The output shaft of a small servo has to turn a sheet bracket through a disc. Heights are measured from the raised pad round the shaft.

1. Shaft: 25-tooth servo spline, 5.8 mm outside, from 0.5 mm up to the shaft's end at 4.0 mm. The end is tapped M3, and an M3 × 5 screw with a 5.6 mm head holds the disc.
2. Bracket: its inner face lies at 5.0 mm. It has an 8 mm centre hole and takes four M2.5 × 5 screws on a 14 mm circle, through 2 mm of sheet.
3. A fixed plate, its top at 0.7 mm, reaches to 10 mm from the axis and must not be touched.
4. Torque: 2.07 N m at stall, either way.
5. Annual need: 50,000.

All the torque passes from a 5.8 mm spline to four screws 7 mm out, at 2.07 / (4 × 0.007) = 74 N a screw. Aluminium 6061-T6 turned from bar does this. The spline's teeth are pressed with only about 35 MPa.

A 9 mm hub, 2 mm high, lifts the 20 mm flange 1.8 mm clear of the fixed plate. The flange is 2.5 mm thick, and the M2.5 threads run right through it.

The spline socket is blind: a 1 mm floor is left for the M3 screw to clamp against the shaft's end, with 4 mm of its thread in the shaft. A broach cannot cut to a blind floor, so a groove 6.4 mm across and 1 mm wide at the bottom gives it and the chips somewhere to go. That leaves 2.5 mm of spline, less the chamfer at its mouth.

The part in FreeCAD (millimetres):

```python
"""Drive disc. Its z = 0, the underside of the hub, lies 0.5 mm above the raised pad."""

import math
import FreeCAD as App
import Part
from FreeCAD import Vector


class Teeth:
    def __init__(self, module, count, shift, backlash=0.03, angle=20):
        self.module = module
        self.count = count
        self.shift = shift
        self.backlash = backlash
        self.angle = angle


hole_circle = 14
spline_teeth = Teeth(0.215, 25, 0, 0, 30)  # the 25T servo spline, 5.8 outside
spline_length, spline_play = 3.5, 0.02
disc_d, disc_thickness, disc_hub_d, disc_edge = 20, 2.5, 9, 0.3
drive_hub_height = 2
disc_thread = 2.5
spline_bore, disc_centre_hole = 5, 3.2
chip_groove_d, chip_groove_width = 6.4, 1  # at the floor of the spline, where the broach runs out


def pitch_r(teeth):
    return teeth.module * teeth.count / 2


def tip_r(teeth):
    return pitch_r(teeth) + teeth.module * (1 + teeth.shift)


def root_r(teeth):
    return tip_r(teeth) - 2.25 * teeth.module


def half_tooth(teeth, r):
    """Degrees from the middle of an involute tooth to its flank at radius r."""
    angle = math.radians(teeth.angle)
    base = pitch_r(teeth) * math.cos(angle)
    thickness = teeth.module * (math.pi / 2 + 2 * teeth.shift * math.tan(angle)) - teeth.backlash
    there = math.acos(base / max(r, base))
    return math.degrees(thickness / (2 * pitch_r(teeth)) + math.tan(angle) - angle - math.tan(there) + there)


def polar(r, degrees):
    return Vector(r * math.cos(math.radians(degrees)), r * math.sin(math.radians(degrees)), 0)


def toothed_hole(teeth, inner, outer, play):
    """Corners of a broached hole that takes these teeth between two radii; its own teeth are bevelled only if they reach the round roots."""
    foot = max(inner, root_r(teeth) + 0.3 * teeth.module)
    flank = [(r, half_tooth(teeth, r) + math.degrees(play / r)) for r in (foot, (foot + outer) / 2, outer)]
    if inner < foot:
        flank = [(inner, (flank[0][1] + 180 / teeth.count) / 2)] + flank
    tooth = [*[(r, -a) for r, a in flank], (outer, 0), *flank[::-1]]
    return [polar(r, a + k * 360 / teeth.count) for k in range(teeth.count) for r, a in tooth]


def spline_socket():
    return toothed_hole(spline_teeth, spline_bore / 2, tip_r(spline_teeth) + spline_play, spline_play / 2)


def disc(hub_height, bore, bore_depth):
    """The hub stands on z = 0; the four tapped holes lie on the 14 mm circle of servo discs."""
    hub = Part.makeCylinder(disc_hub_d / 2, hub_height)
    plate = Part.makeCylinder(disc_d / 2, disc_thickness, Vector(0, 0, hub_height))
    body = hub.fuse(plate).removeSplitter()
    circles = [e for e in body.Edges if isinstance(e.Curve, Part.Circle)]
    rims = [e for e in circles if e.Curve.Radius > disc_hub_d / 2 + 1 or e.Curve.Center.z < 1e-6]
    body = body.makeChamfer(disc_edge, rims)
    body = body.cut(Part.makeCylinder(bore / 2, bore_depth))
    sink_r = bore / 2 + disc_edge
    body = body.cut(Part.makeCone(sink_r, 0, sink_r))
    for k in range(4):
        body = body.cut(Part.makeCylinder(disc_thread / 2, hub_height + disc_thickness, polar(hole_circle / 2, k * 90)))
    return body


part = disc(drive_hub_height, spline_bore, spline_length)
part = part.cut(Part.makeCylinder(disc_centre_hole / 2, drive_hub_height + disc_thickness))
part = part.cut(Part.makeCylinder(chip_groove_d / 2, chip_groove_width, Vector(0, 0, spline_length - chip_groove_width)))
part = part.removeSplitter()

corners = spline_socket()
socket = Part.Face(Part.makePolygon(corners + corners[:1])).extrude(Vector(0, 0, spline_length))
part = part.cut(socket)

result = part.removeSplitter()
Part.show(result)
```
